Each folding joint of a drone arm has a latch lever that turns on one small pin. We need 600 pins a year.

- The pin passes through two ears with 4 mm holes. The ears' outer faces are 22 mm apart and their inner faces 12.4 mm.
- The lever between them is 12 mm wide, also with a 4 mm hole, and swings 14° each time the joint is opened.
- The lever pulls on the pin with up to 1.6 kN, square to its axis.
- It must go in from one side and stay in under vibration, yet come out in the field for a new lever.
- It works outdoors in rain and dust, without grease.

Bending decides the steel. Each ear takes 800 N, and from the ear's middle to the centre of the load on half the lever is 5.6 mm. That makes 4.5 N m on a 4 mm pin, or about 730 MPa. Soft stainless would bend, so I turn the pin from 420, harden it and grind the shank. It also resists rain.

The shank is 3.97 mm, which leaves 0.03 mm of play in the holes. A head 7 mm across and 1.5 mm thick stops it on one ear. Beyond the other ear a groove 0.7 mm wide, with a 3.2 mm floor, takes a standard E-clip that pulls off sideways. The groove starts 22.1 mm from the head, so the ears are not squeezed. The shank runs 2.3 mm past the groove's near edge, and its tip is chamfered by 0.5 mm to find the holes.

CAD program (build123d, mm):

```python
"""Latch pin."""

from build123d import *

CUT = Mode.SUBTRACT
LEAD_IN = 0.5
LATCH_PIN_D, PIN_PLAY = 4, 0.03
EAR_OUT = 11
LATCH_GROOVE = (2 * EAR_OUT + 0.1, 3.2, 0.7)
PIN_TAIL = 2.3  # beyond the groove's near edge


def lathe(*points):
    """The half section of a turned piece, from (diameter, z)."""
    with BuildSketch(Plane.XZ) as section:
        Polygon(*[(d / 2, z) for d, z in points], align=None)
    return section.sketch


def headed_pin(d, tip, under, head, top, bevel):
    """A pin's outline as (diameter, z), from its tip to the top of its head."""
    return (d - 2 * LEAD_IN, tip), (d, tip + LEAD_IN), (d, under), (head, under), (head, top - bevel), (head - 2 * bevel, top)


def revolve_pin(outline):
    revolve(lathe((0, outline[0][1]), *outline, (0, outline[-1][1])), Axis.Z)


def groove(floor, d, low, high):
    revolve(lathe((floor, low), (d, low), (d, high), (floor, high)), Axis.Z, mode=CUT)


LATCH_PIN = headed_pin(LATCH_PIN_D - PIN_PLAY, -LATCH_GROOVE[0] - PIN_TAIL, 0, 7, 1.5, 0.5)


def grooved_pin(outline, start, floor, width):
    """Hardened and ground; the head bears at z = 0, and the groove takes a DIN 6799 clip."""
    with BuildPart() as pin:
        revolve_pin(outline)
        groove(floor, outline[1][0] + 1, -start - width, -start)
    return pin.part


result = grooved_pin(LATCH_PIN, *LATCH_GROOVE)
```
